A bolt cutter's two handles must spring open when the hand lets go.

- The handles hinge on a common pin. Round it sits an 11 mm bush, between ears 5.8 mm apart.
- Each handle is a channel, 5.8 mm wide inside, open toward the other. The inside of its back is 19.5 mm from the pin's axis, parallel to the handle, and is free to 110 mm behind the pin. Between 20 and 30 mm behind the pin a stop crosses each channel; anything passing it must stay at least 9 mm out from the pin's axis.
- Open, each handle stands 19° from the tool's middle line; shut, 0°.
- Measured 85 mm behind the pin, the push should be at least 2 N open and at most 10 N shut.
- The spring must not bind on the bush when shut.
- Mud and rain, occasional oil.
- 100,000 a year.

A torsion coil round the hinge pin uses space that is already there, and its legs can lie inside the channels. I choose 1.6 mm spring steel wire, coiled to 14 mm mean diameter.

About 2.35 turns stand 5.5 mm high, inside the 5.8 mm gap. Closing winds the coil tighter, to about 11.8 mm inside, still clear of the 11 mm bush.

Two straight 77 mm legs pass outside the stops and reach the backs of the channels 75 mm along the handles. They add flexibility, and the whole spring gives 7.5 N mm per degree. Coiled 26° further open than it sits, it pushes with 195 / 85 = 2.3 N open. Shut, at 64°, it gives 480 / 85 = 5.6 N.

Bending stress is then 32 × 480 / (π × 1.6³) = 1190 MPa, so the wire must be a high-strength grade, stress relieved after coiling. Blackening and oil protect it.

CAD program (CadQuery, mm):

```python
"""Spring."""

from math import asin, atan2, cos, degrees, hypot, radians, sin, sqrt
import cadquery as cq

OPEN = 19  # degrees that each handle stands open
SHEET = 2
BACK = 21.5
SPRING_WIRE = 1.6
COIL_R = 7
COIL_PITCH = 1.65
COILS = 2
LEG_X = 75
LEG_Y = BACK - SHEET - SPRING_WIRE / 2  # bears inside the handle's back
LEG_REACH = hypot(LEG_X, LEG_Y)
LEG = sqrt(LEG_REACH ** 2 - COIL_R ** 2)
SPLAY = OPEN + degrees(atan2(LEG_Y, LEG_X) - asin(COIL_R / LEG_REACH))
WRAP = 360 * COILS + 180 - 2 * SPLAY
COIL_H = COIL_PITCH * WRAP / 360

coil = cq.Wire.makeHelix(
    COIL_PITCH, COIL_H, COIL_R, center=cq.Vector(0, 0, -COIL_H / 2), lefthand=True
).rotate(cq.Vector(0, 0, 0), cq.Vector(0, 0, 1), -90 - SPLAY)

spring = (
    cq.Workplane(cq.Plane(origin=coil.startPoint(), normal=coil.tangentAt(0)))
    .circle(SPRING_WIRE / 2)
    .sweep(cq.Workplane(obj=coil), isFrenet=True)
)

ends = spring.faces("%PLANE")
for end, way in (("<Z", -1), (">Z", 1)):
    along = cq.Vector(cos(radians(SPLAY)), way * sin(radians(SPLAY)), 0)
    leg = cq.Solid.extrudeLinear(ends.faces(end).val(), along * LEG)
    spring = spring.union(cq.Workplane(obj=leg))

result = spring
```
